Each corner of an AGV has an emergency-stop button that must be easy to hit with the palm, yet not stand out far enough to be knocked off by a passing pallet. Design the recess that holds it. The corner is 5 mm steel with a flat 132 mm wide, a round opening of 62.5 mm, and four M5 threads on a 62 mm square about the opening's centre. The button takes a standard 22.3 mm hole. Its collar is 29.5 mm across, and its 40 mm head tops out 39 mm above its seat; 10 to 15 mm of that should stand proud of the steel. Allow for a blow of 250 N, indoors. We build 20 of these a year.

Twenty a year can't pay for a mould, and folding a round recess from sheet isn't practical. I print it in PA12 powder. That comes out white or grey, and ISO 13850 wants yellow behind the red head, so I use the white powder and have the cup dyed yellow before it is fitted; on grey the dye turns muddy.

The seat lies 26 mm behind the steel's face, so the head stands 13 mm proud. The cup is 62 mm outside with a 3 mm wall, which leaves 8 mm round the head.

The floor is 4 mm thick. A 250 N blow on the 29.5 mm collar shears it with 250 / (π × 29.5 × 4) = 0.7 MPa. Bending counts for more. At worst the floor is a flat ring, freely supported at the 56 mm bore and loaded at the edge of its 22.3 mm hole; the handbook factor for that is 1.7, which gives 1.7 × 250 / 4² = 27 MPa. Printed PA12 breaks at about 45 MPa, so the floor holds.

The flange is also 4 mm thick and lies on the steel's face, so a blow presses it against the plate and not on the screws. It is a 104 mm disc cut to 86 mm high, with four 5.5 mm holes, and fits the flat with 14 mm to spare each side.

The model, in CadQuery:

```python
"""Stop cup, printed in white PA12 and dyed yellow."""

import math

import cadquery as cq

CLEAR = {3: 3.4, 4: 4.5, 5: 5.5, 6: 6.6, 8: 9, 10: 11, 12: 13.5, 16: 17.5}  # ISO 273
BUTTON_HOLE = 22.3
CUP_FLANGE = (104, 86)
CUP_D = 62
CUP_DEEP = 26
CUP_T = 4
CUP_HOLES = 62

flange_r = CUP_FLANGE[0] / 2
flat_y = CUP_FLANGE[1] / 2
flat_x = math.sqrt(flange_r**2 - flat_y**2)

flange = (
    cq.Workplane("XY")
    .moveTo(-flat_x, -flat_y)
    .lineTo(flat_x, -flat_y)
    .threePointArc((flange_r, 0), (flat_x, flat_y))
    .lineTo(-flat_x, flat_y)
    .threePointArc((-flange_r, 0), (-flat_x, -flat_y))
    .close()
    .rarray(CUP_HOLES, CUP_HOLES, 2, 2)
    .circle(CLEAR[5] / 2)
    .extrude(CUP_T)
)

cup = (
    flange.union(cq.Workplane("XY").circle(CUP_D / 2).extrude(-(CUP_DEEP + CUP_T)))
    .faces(">Z")
    .workplane(origin=(0, 0, 0))
    .cboreHole(BUTTON_HOLE, CUP_D - 2 * 3, CUP_DEEP + CUP_T)
)

result = cup
```
